In a three-phase panel, one strap per phase joins the main breaker to a bus bar that lies deeper in the cabinet.
- Datum: centre of the bus screw on the bus bar's front face; y toward the breaker, z out.
- Bus joint: M6 screw at y = 0, with a 14 mm washer on the strap.
- Breaker joint: M6 screw at y = 47.5 on a terminal face at z = 12.5, with the same washer. A case wall stands at y = 55.3.
- Under two of the three straps a plastic boss, 4.5 mm high, reaches from y = 17.5 to 27.5.
- Phases are 38.1 mm apart and need 19.1 mm of air between bare metal.
- 200 A continuous, inside a rainproof cabinet; terminals may run 50 K above the air.
- 18,000 a year, three to a panel.

Phase spacing settles the width: 38.1 - 19.1 = 19.0 mm, less what the straps need for play. The 6.4 mm holes let each strap shift 0.2 mm on the M6 screws, so two neighbours 19 mm wide could stand 18.7 mm apart, 0.4 mm too close. The strap is 18 mm wide, which keeps 19.7 mm even when both have shifted. The section therefore has to come from thickness. Copper 4 mm thick gives 72 mm2, or 200 / 72 = 2.8 A/mm2 between the joints.

The two faces lie 12.5 mm apart, so the strap is joggled. The first bend begins 7.4 mm from the bus screw, just outside the washer's 7 mm radius. From there the strap climbs steeply, 12.5 mm up in 13.8 mm of length with both bends, and is already above the plastic boss when it reaches it. Both bends have an inside radius of 4 mm, equal to the thickness.

At the breaker the strap ends 7.5 mm past its hole's centre. That supports the whole washer and stays 0.3 mm short of the case wall. Both holes are 6.4 mm for M6.

At 18,000 a year the strap is pierced, joggled and parted in a progressive die.

The part in OpenSCAD (millimetres):

```openscad
// Main strap. From the bus screw at the origin to the breaker's load terminal.

$fn = 96;
eps = 0.01;

DECK_H = 9;
BUS_T = 2.5;
BUS_H = DECK_H + BUS_T;
STRAP_W = 18;  // keeps 19.1 of air between phases, even when the straps shift on their screws
STRAP_T = 4;
STRAP_SCREW_Z = 558;
STRAP_HOLE = 6.4;  // lug M6
STRAP_ENDS = [9, 7.5];
STRAP_KNEES = [11, 17.5];
BREAKER_Z = 680.5;
LOAD_H = 24;
LOAD_SCREW_Y = -75;

rise = LOAD_H - BUS_H;
reach = BREAKER_Z + LOAD_SCREW_Y - STRAP_SCREW_Z;
low = STRAP_T / 2;
high = rise + STRAP_T / 2;

function arc(centre, r, from, to, steps = 24) =
    [for (i = [0:steps])
        let (a = from + (to - from) * i / steps)
        centre + r * [cos(a), sin(a)]];

// The section of a strip of thickness t, with inside radius r at both bends.
module folded(t, r) {
    slope = atan2(high - low, STRAP_KNEES[1] - STRAP_KNEES[0]);
    middle_r = r + t / 2;
    setback = middle_r * tan(slope / 2);
    lower = [STRAP_KNEES[0] - setback, low + middle_r];
    upper = [STRAP_KNEES[1] + setback, high - middle_r];
    start = -STRAP_ENDS[0];
    end = reach + STRAP_ENDS[1];

    polygon(concat(
        [[start, low + t / 2]],
        arc(lower, r, -90, slope - 90),
        arc(upper, r + t, slope + 90, 90),
        [[end, high + t / 2], [end, high - t / 2]],
        arc(upper, r, 90, slope + 90),
        arc(lower, r + t, slope - 90, -90),
        [[start, low - t / 2]]
    ));
}

module holes(places, d, z0, z1) {
    for (p = places)
        translate([p[0], p[1], z0 - eps])
            cylinder(d = d, h = z1 - z0 + 2 * eps);
}

difference() {
    rotate([90, 0, 90])
        linear_extrude(STRAP_W, center = true)
            folded(STRAP_T, STRAP_T);
    holes([[0, 0], [0, reach]], STRAP_HOLE, 0, rise + STRAP_T);
}
```
